A motor mount must be screwed to a foam aircraft, and foam holds no screws. Design the part between them.

Datum: x from the centreline, y aft from the axis of the wing's 4 mm spar, z up from the top of the foam pedestal. The spar's axis is at z = -17.7. The pedestal spans y = 34 to 55.5 and x = ±20. A room in its foam for screw bosses, x = ±17.7 and as far aft as y = 46.9, has its floor at z = -6.6. Ahead of y = 40, or 36 at the pedestal's sides, the canopy's seat cuts the foam down to z = -10. Ahead of it is an equipment bay with its floor at z = -12.5. The belly is near z = -21.5 below y = 28.

The mount's underside lies at z = 0 at y = 60.5, rising forward by 0.6 degrees. It has 2.5 mm holes for 2.2 mm tapping screws at (±15.3, 44.5), 1.9 mm locating holes at (±13, 50.5), and toes that press down at x = 7.5 to 13, as far forward as y = 27.5. Screws reach 5.0 mm below the seat. Three motor leads, together 5.6 mm wide, run along the centreline with their undersides at z = -2.

The worst load is 20 N upward at y = 80. One per aircraft, 10,000 a year.

The blow levers about the toes: 20 x 52.5 / 17 / 2 = 31 N pulls on each screw. Bosses 4.7 mm across and 5.6 mm deep, with 1.8 mm pilot holes, take that; pegs of 1.6 mm locate the mount. Pads under the toes carry their pressure. The pilot holes start 0.03 mm above the seat, so at the bosses' own 5.6 mm they would stop 0.03 mm short of the underside, and so thin a skin can't be moulded. They are 5.7 mm deep and run right through the bosses.

The foam then sees about 1 N·m. Two keels at x = ±8.4 spread it. Each is 1.4 mm thick at its lowest edge and 46 mm long, running down to z = -17 and forward to 3.5 mm short of the spar. In the pedestal, less the room for the bosses and the canopy's seat, and below the bay's floor, their four sides give about 865 mm² of bond, with a polar moment of about 187,000 mm⁴. At the keels' ends, 25 mm from its middle, I estimate 1000 x 25 / 187,000 = 0.13 MPa of shear in the foam, to be tested.

The 6 mm way for the leads cuts right through the deck, which is 1.6 to 1.7 mm thick. A cross web between the bosses, with 3 mm of height left under the leads, joins the halves.

ASA bonds well and moulds easily. Everything drafts from the top, so the injection tool needs no slides.

The model, in build123d:

```python
"""Mount anchor. Here y runs aft from the aircraft's nose and z up from a level below the wing: the brief's origin is at y = 196.5, z = 36.5."""

import functools
import math
from build123d import *

FOAM_DRAFT = 2
PEDESTAL_Z = 36.5
SPAR_Y = 196.5
MOTOR_Y = 258
FIREWALL_T = 2
EAR_SCREW = (15.3, 241)
EAR_PEG = (13, 247)
PEG_D = 1.6
MOUNT_DRAFT = 0.6
TOE_Y = 224
TOE_HALF = 13
ANCHOR_HALF, ANCHOR_Y, ANCHOR_T, BOSS_D, BOSS_H, PILOT_D = 18, (235.5, 251.5), 1.5, 4.8, 5.6, 1.8
KEEL_X, KEEL_T = 8.4, 1.4  # the anchor's two keels, at their lowest
KEEL_TOP, KEEL_BOTTOM = [(202, 24.5), (215, 27)], [(202.2, 19.5), (222, 19.5), (248, 27)]  # y, z
PHASE_WAY = (6, 34.4)
PARTING_Y = MOTOR_Y - FIREWALL_T / 2
EAR_RISE = (PARTING_Y - EAR_SCREW[1]) * math.tan(math.radians(MOUNT_DRAFT))
MOUNT_SEAT = Pos(0, PARTING_Y, PEDESTAL_Z) * Rot(X=-MOUNT_DRAFT)  # the drafted underside of the mount's ears


def pocket(x0, x1, y0, y1, floor, radius=0.0, draft=FOAM_DRAFT, to=45):
    """A drafted pocket that opens from its floor toward `to`."""
    with BuildPart() as room:
        with BuildSketch(Plane.XY.offset(floor)):
            with Locations(((x0 + x1) / 2, (y0 + y1) / 2)):
                RectangleRounded(x1 - x0, y1 - y0, radius) if radius else Rectangle(x1 - x0, y1 - y0)
        extrude(amount=to - floor, taper=-draft)
    return room.part


def pilot_hole():
    """Down through a boss, drafted and with a lead-in, for a 2.2 mm tapping screw."""
    depth = BOSS_H + 0.1  # right through, so that no skin is left at the bottom
    with BuildPart() as hole:
        with BuildSketch(Plane.XZ):
            Polygon((0, 0), (0, -depth), (PILOT_D / 2 - 0.08, -depth), (PILOT_D / 2, -0.3), (PILOT_D / 2 + 0.3, 0), align=None)
        revolve(axis=Axis.Z)
    return hole.part


def keel_outline():
    """The anchor's keel from the side: deep in the pedestal, and on along the bay's floor to the spar."""
    return [*KEEL_BOTTOM, (KEEL_BOTTOM[-1][0] + 0.2, PEDESTAL_Z + 1), (TOE_Y - 1, PEDESTAL_Z + 1), *KEEL_TOP[::-1]]


def anchor_keel(grow=0.0, open_to=None):
    """The port keel; grown and open upward, its slot in the foam."""
    low, high = KEEL_BOTTOM[0][1] - 1, open_to or PEDESTAL_Z + 2
    outline = [*KEEL_BOTTOM, (KEEL_BOTTOM[-1][0] + 0.4, high), (KEEL_TOP[0][0] - 1, high)] if open_to else keel_outline()
    with BuildPart() as keel:
        with BuildSketch(Plane.YZ):
            Polygon(*outline, align=None)
        extrude(amount=2 * KEEL_X)
        add(pocket(KEEL_X - KEEL_T / 2 - grow, KEEL_X + KEEL_T / 2 + grow, SPAR_Y, MOTOR_Y, low, draft=MOUNT_DRAFT, to=high + 1), mode=Mode.INTERSECT)
    return keel.part


def anchor_way():
    return pocket(-PHASE_WAY[0] / 2, PHASE_WAY[0] / 2, TOE_Y, MOTOR_Y, PHASE_WAY[1])


def over_mount_seat():
    return Solid.make_box(100, 100, 20, Plane((-50, -80, 0))).moved(MOUNT_SEAT)


@functools.cache
def make_mount_anchor():
    """The deck, with two pegs, that takes the mount's screws and toes, on two keels; the motor's leads lie in a way down its middle."""
    deck = PEDESTAL_Z - ANCHOR_T
    seat, (screw_x, screw_y) = PEDESTAL_Z + EAR_RISE, EAR_SCREW
    with BuildPart() as anchor:
        add(anchor_keel())
        add(pocket(0, ANCHOR_HALF, *ANCHOR_Y, deck, 1.5, draft=1, to=PEDESTAL_Z + 1))
        add(pocket(KEEL_X - 2, TOE_HALF - 1, TOE_Y - 0.5, ANCHOR_Y[0] + 2, deck, 1, draft=1, to=PEDESTAL_Z + 1))
        add(pocket(0, screw_x, screw_y - KEEL_T / 2, screw_y + KEEL_T / 2, seat - BOSS_H + 0.3, draft=1, to=PEDESTAL_Z + 1))
        with BuildSketch(Plane.XY.offset(PEDESTAL_Z + 1)):
            with Locations(EAR_SCREW):
                Circle(BOSS_D / 2 - 0.05)
        extrude(amount=seat - BOSS_H - PEDESTAL_Z - 1, taper=1)
        add([over_mount_seat(), anchor_way()], mode=Mode.SUBTRACT)
        with BuildSketch(Plane.XY.offset(PEDESTAL_Z)):
            with Locations(EAR_PEG):
                Circle(PEG_D / 2)
        extrude(amount=1.4, taper=3)
        with Locations((*EAR_SCREW, seat + 0.03)):
            add(pilot_hole(), mode=Mode.SUBTRACT)
        split(bisect_by=Plane.YZ)
        mirror(about=Plane.YZ)
    return anchor.part


result = make_mount_anchor()
```
